This upright carries the saw motor of a combat robot's arm, one end of the arm's pivot bolt, and the arm's rear stop. Positions are behind the pivot / above the chassis floor, in mm.

- Pivot (0 / 53): 8 h6 shoulder, ending 9.4 outward of this part's inner face; M6 nut on a 12 mm washer tightens against it.
- Motor (42.5 / 21), outside: 35 across, 5 mm shaft pointing inward, M3 threads 19 apart level and 25 apart upright, four 6 mm air vents on a 24 circle between them.
- Belt tensioner (17.7 / 29): M5 screw, adjustable by 4 across the line from pivot to motor.
- Stop: the arm's 10 mm side plate runs 0.6 off the inner face. Laid back, its lower edge rises from 45.9 at 28 behind to 47.4 at 42.5. Load 210 N.
- Tray screws, 3.5 mm: (4 / 7), (24 / 7).
- Chassis: two M4 from below, 41 ahead of the pivot and 14 behind it, 5 outward of the inner face, into 7 mm barrel nuts.
- Needed: two a year.

Everything here lies in one plane except the stop, so the part is a 10 mm PETG plate printed on its outer face, with the stop lug growing upward. The motor's recess and the two counterbores then open onto the bed, so their roofs are printed on supports, which are broken out and the seats scraped flat. A round lobe of 21 mm radius behind the upright carries the motor and just reaches the floor.

The motor sits 5 mm deep in a 35.4 recess. That leaves a 5 mm web for its M3 screws, with four holes in line with its vents so that air still gets in.

The lug stands 10.6 beyond the inner face and so covers the side plate's full thickness. Its top follows the plate's edge, so the 210 N spreads over 14.5 mm of length.

The pivot bore is reamed to 7.93 for a press. A 12.6 counterbore, 0.6 deep, brings the washer down onto the bolt's shoulder, so the nut clamps steel. The tensioner's slot is counterbored 1.8 deep, which sinks part of the screw's head.

The part in FreeCAD (millimetres):

```python
"""Motor bracket. z = 0 is the outer face. The lobe behind the pivot carries the saw motor, the tensioner and the arm's stop"""

import math
import FreeCAD as App
import Part
from FreeCAD import Vector

PIVOT_Z = 53
ARM_DROOP = 0.8
ARM_RANGE = [-3, 180]  # from the hooks on the floor to laid back on its stop
PLATE_T = 10  # side plates and brackets
PLATE_GAP = 26
SHIM_T = 0.5
FLOAT = 0.1  # end float at each shim and thrust bearing
SHIM_ROOM = SHIM_T + FLOAT
GEAR_W, GEAR_HUB_H = 11, 2.4
GEAR_Y = -GEAR_HUB_H - GEAR_W  # the gear's outer face
SERVO_BRACKET_Y = GEAR_Y - SHIM_ROOM  # inner faces of the brackets and of the far plate
FAR_PLATE_Y = PLATE_T + PLATE_GAP
MOTOR_BRACKET_Y = FAR_PLATE_Y + PLATE_T + SHIM_ROOM
LEAD_IN = 0.5
CLEARANCE = {3: 3.4, 4: 4.5, 5: 5.3}
M5_SINK_D = 10.2
AXLE_D = 8
PIVOT_BOLT_L = 80
AXLE_SEAT = AXLE_D - 0.07  # the pivot bolt is pressed into both brackets, and the blade axle into both plates
WASHER_SINK_D = 12.6
PIVOT_BOLT_Y = SERVO_BRACKET_Y - PLATE_T
PIVOT_WASHER_Y = PIVOT_BOLT_Y + PIVOT_BOLT_L
FAR_BOSS_R = 15
FAR_WAIST, FAR_TOP_END = (-63.5, 4.2), 143  # the far plate's top: a vee
BRACKET_FRONT, BRACKET_REAR = -48.5, 21.5
BRACKET_H, BRACKET_NOSE_H, BRACKET_TOP_FRONT, BRACKET_TOP_R = 62.5, 25.5, -4, 4
BARREL_D, BARREL_Z, BARREL_INSET = 7, 9, 7.5  # for the chassis' M4 barrel nuts
FOOT_BOLT_DEPTH = 15
MOTOR_LOBE_R, MOTOR_LOBE_FILLET, MOTOR_SHAFT_HOLE = 21, 6, 10
MOTOR_VENT_D, MOTOR_VENT_R = 6, 12  # in line with the vents in the motor's base
STOP_FRONT, STOP_BOTTOM = 28, 38  # the lug on which the far plate lands, with the blade's rim 12 over the floor
POCKET_PLAY = 0.2
SLOT_TRAVEL = 4  # under the screws' heads
TENSIONER_AT = (17.7, 29)
TENSIONER_SINK = 1.8
MOTOR_AT = (42.5, MOTOR_LOBE_R)
MOTOR_D = 35
MOTOR_SINK = 5
MOTOR_HOLES = [(-9.5, 0), (9.5, 0), (0, -12.5), (0, 12.5)]  # M3 at 19 and 25
TRAY_SCREWS = [(4, 7), (24, 7)]
TRAY_SCREW_D = 3.5


def polar(r, angle, centre=(0, 0)):
    return centre[0] + r * math.cos(math.radians(angle)), centre[1] + r * math.sin(math.radians(angle))


def turned(*points):
    """A solid of revolution about z through (radius, z) points."""
    profile = [Vector(r, 0, z) for r, z in points]
    face = Part.Face(Part.makePolygon(profile + profile[:1]))
    return face.revolve(Vector(0, 0, 0), Vector(0, 0, 1), 360)


def washer_seat(depth):
    """A shoulder screw's bore through a plate, with a counterbore at z = 0 down to the shoulder's end."""
    r = AXLE_SEAT / 2
    return turned((0, 0), (WASHER_SINK_D / 2, 0), (WASHER_SINK_D / 2, depth), (r, depth), (r, PLATE_T - LEAD_IN), (r + LEAD_IN, PLATE_T), (0, PLATE_T))


def stop_top(x):
    """The height of the far plate's top edge at x, as this lies with the arm laid back."""
    laid_back = lambda x, z: polar(math.hypot(x, z), math.degrees(math.atan2(z, x)) + ARM_DROOP - ARM_RANGE[1], (0, PIVOT_Z))
    (x0, z0), (x1, z1) = laid_back(*polar(FAR_BOSS_R, FAR_TOP_END)), laid_back(*FAR_WAIST)
    return z0 + (z1 - z0) * (x - x0) / (x1 - x0)


def bracket_outline():
    x, y = MOTOR_AT
    points = [
        (x, y + MOTOR_LOBE_R),
        (x, stop_top(x)),
        (BRACKET_REAR, stop_top(BRACKET_REAR)),
        (BRACKET_REAR, BRACKET_H),
        (BRACKET_TOP_FRONT, BRACKET_H),
        (BRACKET_FRONT, BRACKET_NOSE_H),
        (BRACKET_FRONT, 0),
        (x, 0),
    ]
    sides = Part.makePolygon([Vector(px, py, 0) for px, py in points])
    lobe = Part.Arc(Vector(x, 0, 0), Vector(x + MOTOR_LOBE_R, y, 0), Vector(x, y + MOTOR_LOBE_R, 0))
    return Part.Face(Part.Wire(sides.Edges + [lobe.toShape()]))


def fillet_corner(plate, x, y, radius):
    middle = Vector(x, y, PLATE_T / 2)
    return plate.makeFillet(radius, [e for e in plate.Edges if e.CenterOfMass.distanceToPoint(middle) < 0.01])


def hole(x, y, d, depth=PLATE_T):
    return Part.makeCylinder(d / 2, depth, Vector(x, y, 0))


def foot_holes():
    """Two cross holes for barrel nuts, and the M4 bolt holes that reach them from the chassis floor."""
    holes = []
    for x in (BRACKET_FRONT + BARREL_INSET, BRACKET_REAR - BARREL_INSET):
        holes.append(hole(x, BARREL_Z, BARREL_D))
        holes.append(Part.makeCylinder(CLEARANCE[4] / 2, FOOT_BOLT_DEPTH, Vector(x, 0, PLATE_T / 2), Vector(0, 1, 0)))
    return holes


def slot(width, depth):
    c, r = SLOT_TRAVEL / 2, width / 2
    outline = Part.Wire([
        Part.LineSegment(Vector(-c, -r, 0), Vector(c, -r, 0)).toShape(),
        Part.Arc(Vector(c, -r, 0), Vector(c + r, 0, 0), Vector(c, r, 0)).toShape(),
        Part.LineSegment(Vector(c, r, 0), Vector(-c, r, 0)).toShape(),
        Part.Arc(Vector(-c, r, 0), Vector(-c - r, 0, 0), Vector(-c, -r, 0)).toShape(),
    ])
    solid = Part.Face(outline).extrude(Vector(0, 0, depth))
    solid.rotate(Vector(0, 0, 0), Vector(0, 0, 1), math.degrees(math.atan2(MOTOR_AT[0], PIVOT_Z - MOTOR_AT[1])))
    solid.translate(Vector(*TENSIONER_AT, 0))
    return solid


bracket = bracket_outline().extrude(Vector(0, 0, PLATE_T))
bracket = fillet_corner(bracket, BRACKET_TOP_FRONT, BRACKET_H, BRACKET_TOP_R)
bracket = fillet_corner(bracket, BRACKET_REAR, stop_top(BRACKET_REAR), MOTOR_LOBE_FILLET)

stop = Part.Face(Part.makePolygon([
    Vector(STOP_FRONT, STOP_BOTTOM, 0),
    Vector(MOTOR_AT[0], STOP_BOTTOM, 0),
    Vector(MOTOR_AT[0], stop_top(MOTOR_AT[0]), 0),
    Vector(STOP_FRONT, stop_top(STOP_FRONT), 0),
    Vector(STOP_FRONT, STOP_BOTTOM, 0),
])).extrude(Vector(0, 0, 2 * PLATE_T + SHIM_ROOM))
bracket = bracket.fuse(stop).removeSplitter()

cuts = foot_holes()
cuts.append(washer_seat(MOTOR_BRACKET_Y + PLATE_T - PIVOT_WASHER_Y).translated(Vector(0, PIVOT_Z, 0)))
cuts += [hole(x, y, TRAY_SCREW_D + 2 * POCKET_PLAY) for x, y in TRAY_SCREWS]
cuts.append(hole(*MOTOR_AT, MOTOR_D + 2 * POCKET_PLAY, MOTOR_SINK))
cuts.append(hole(*MOTOR_AT, MOTOR_SHAFT_HOLE))
cuts += [hole(MOTOR_AT[0] + x, MOTOR_AT[1] + y, CLEARANCE[3]) for x, y in MOTOR_HOLES]
cuts += [hole(*polar(MOTOR_VENT_R, angle, MOTOR_AT), MOTOR_VENT_D) for angle in (45, 135, 225, 315)]
for width, depth in ((CLEARANCE[5], PLATE_T), (M5_SINK_D, TENSIONER_SINK)):
    cuts.append(slot(width, depth))

for tool in cuts:
    bracket = bracket.cut(tool)

result = bracket.removeSplitter()
Part.show(result)
```
